A bomb disposal robot carries its aerials on a steel frame screwed to the outside of the hull's tail wall. This part takes one of the frame's screws inside the hull.

- Wall: 6 mm aluminium 5052, with a 9 mm hole for each screw. The holes lie 21 mm below the underside of the hull's rim.
- Screw: M8 × 25, coming in from outside through 6 mm of frame plate and the wall.
- Load: frame and aerials weigh about 6 kg, centred 120 mm behind the wall. In 5 g jolts each of the four screws is pulled with about 420 N.
- The inside can't be reached once the decks are on. No water may pass along the screw.
- Room: 30 mm inward from the wall.
- 120 a year.

Nobody can hold a nut inside the closed hull, so the thread has to stay there. A round boss welded to the wall does that, in 6061 because it welds to the aluminium sheet. It is turned from bar, 24 mm in diameter and 24 mm long. That leaves 9 mm below the rim, which juts 18 mm inward from the wall. A torch can't reach the top of the seam through that gap, so the boss is welded on before the rim.

The screw passes 12 mm of plate and wall and reaches 13 mm into the boss. The M8 thread is 16 mm deep, so the screw clamps before it runs out of thread. In aluminium, 13 mm of M8 is far more than 420 N needs.

The hole is blind. Its drill point ends about 21 mm in and leaves 3 mm of solid metal, so no water passes through the boss. Water in the wall's 9 mm hole could still creep out between boss and wall, so the weld must run all round the boss without a gap. The screw then needs no seal. The thread is tapped after welding, so that heat can't distort it.

The model, in CadQuery:

```python
"""Tail boss. A blind nut for the rear frame, welded inside the hull."""

import cadquery as cq

PITCH = {8: 1.25}
LEAD_IN = 0.5
TAIL_BOSS = (24, 24)


def tapped(size, depth):
    """Blind thread up from z = 0, with its tap drill three pitches deeper."""
    core, end = round(size - PITCH[size], 1), depth + 3 * PITCH[size]
    return (
        cq.Workplane("XZ")
        .polyline([
            (0, 0),
            (size / 2, 0),
            (size / 2, depth),
            (core / 2, depth),
            (core / 2, end),
            (0, end + 0.18 * core),
        ])
        .close()
        .revolve(360, (0, 0, 0), (0, 1, 0))
    )


diameter, height = TAIL_BOSS

result = (
    cq.Workplane("XY")
    .circle(diameter / 2)
    .extrude(height)
    .edges("%CIRCLE")
    .chamfer(LEAD_IN)
    .cut(tapped(8, 16))
)
```
